Where the tether of an underwater vehicle rounds the stern, something has to keep it up and away from the propellers. This part is the eye that it runs through. One a vehicle, 5 a year.

The tether is 8 mm across with a soft polyurethane jacket. It must slide and turn freely. Its end is still bare when this part goes on; the plug is moulded on later. A separate anchor takes the tether's pull, so only the weight and drag of a slack loop act here, a few newtons.

The eye stands on a stiff nylon cable tie, 9 mm wide and 1.6 mm thick, which loops once round its middle, square to the tether, and bends away when the stern hits a wall. The eye must not slip out of the loop sideways. Pool and sea water; the pilot should be able to spot it from the poolside.

As the tether's end is bare at assembly, a closed sleeve will do, with no split or latch to lose. The forces are small, so I print it from PA12 powder, which stands the water and needs no tool, and paint it red so that it can be seen.

It is 40 mm long and 15 mm across. The bore is 9 mm, so that the 8 mm tether is sure to slide and turn. Powder printing holds about ±0.3 mm and the jacket about ±0.2 mm: a bore of 8.2 mm could come out at 7.9 mm and meet an 8.2 mm tether, while one of 9 mm keeps at least 0.5 mm of play. It must be kept free of paint.

A waist in the middle, 9.4 mm wide and 12 mm across, takes the 9 mm tie. Its shoulders stand 1.5 mm high, nearly the tie's thickness, and keep the sleeve from slipping out of the loop. Under the tie 1.5 mm of wall remains round the tether, enough to keep a tightened tie from pinching it.

The outer edges of both ends have 2 mm chamfers, so that the sleeve glances off a wall. Sharp mouths would chafe the soft jacket where the tether bends out of the sleeve, so both mouths of the bore are rounded to 0.8 mm; the 9 mm bore leaves 1 mm of flat end face for it.

CAD program (FreeCAD, mm):

```python
"""Tether guide."""

import FreeCAD as App
import Part
from FreeCAD import Vector

GUIDE_D = 15
GUIDE_L = 40
GUIDE_WAIST = 12
TIE_W = 9
TETHER_D = 8
TETHER_PLAY = 1  # printing and the jacket's spread may take half of it; no paint in the bore
MOUTH_R = 0.8  # spares the tether's soft jacket


def cylinder(diameter, length):
    """A cylinder along Z, centred on the origin."""
    return Part.makeCylinder(diameter / 2, length, Vector(0, 0, -length / 2))


guide = cylinder(GUIDE_D, GUIDE_L)
guide = guide.makeChamfer(2, [e for e in guide.Edges if isinstance(e.Curve, Part.Circle)])
guide = guide.cut(cylinder(TETHER_D + TETHER_PLAY, GUIDE_L + 2))

groove_w = TIE_W + 2 * 0.2
guide = guide.cut(cylinder(GUIDE_D + 2, groove_w).cut(cylinder(GUIDE_WAIST, groove_w)))

mouths = [e for e in guide.Edges
          if isinstance(e.Curve, Part.Circle) and abs(e.Curve.Radius - (TETHER_D + TETHER_PLAY) / 2) < 0.001]
guide = guide.makeFillet(MOUTH_R, mouths)  # both mouths of the bore

result = guide
Part.show(result)
```
